People open a coffee grinder's little wooden drawer by this pull, with two fingertips. Datum: the floor of a shallow round recess in the drawer's face.
- The recess is 1.2 mm deep, 16.8 mm across at its floor and 21 mm at the face.
- In its centre is a hole 6 mm across and 6.5 mm deep.
- The pull may stand no more than 10.7 mm above the recess floor, so that it stays under the edge of the grinder's lid.
- It must survive a 50 N tug and not turn or loosen.
- It should match the stained wood of the drawer's face.
- The kitchen is dry; 20,000 are needed a year.

Turning makes this in one piece from beech dowel, peg included, with the grain along the pull. It is then stained and lacquered while standing on its peg in a rack, which keeps the peg bare for glue.

The peg is 5.9 mm across and 6 mm long, so the hole has 0.1 mm on the diameter for glue and 0.5 mm below. A 50 N tug puts 50/(π × 5.9 × 6) = 0.45 MPa on the glue and under 2 MPa along the peg's grain.

With only 10.7 mm to stand in, the knob is 10.6 mm high and the grip comes from its shape. An 8 mm foot covers the hole, the neck narrows to about 6.8 mm, and the head swells to 14.5 mm. That gives fingertips nearly 4 mm to pull behind, all round. The crown is well rounded.

CAD program (CadQuery, mm):

```python
"""Drawer knob."""

import cadquery as cq

PEG_GAP = 0.1
PEG_HOLE = 6
PEG_L = 6
PEG_R = (PEG_HOLE - PEG_GAP) / 2
DRAWER_KNOB = [(4, 0, 0), (3, 3, 2), (7.8, 5.8, 1.8), (5.4, 10.6, 5.5), (0, 10.6, 0)]


def profile_of(rows):
    """The closed profile through rows of (x, y, corner radius)."""
    points = [row[:2] for row in rows]
    profile = cq.Sketch().polygon([*points, points[0]])
    for x, y, radius in rows:
        if radius:
            corner = cq.selectors.NearestToPointSelector((x, y, 0))
            profile = profile.vertices(corner).fillet(radius).reset()
    return profile


rows = [(0, -PEG_L, 0), (PEG_R, -PEG_L, 0), (PEG_R, 0, 0), *DRAWER_KNOB]

result = cq.Workplane("XZ").placeSketch(profile_of(rows)).revolve(360, (0, 0, 0), (0, 1, 0))
```
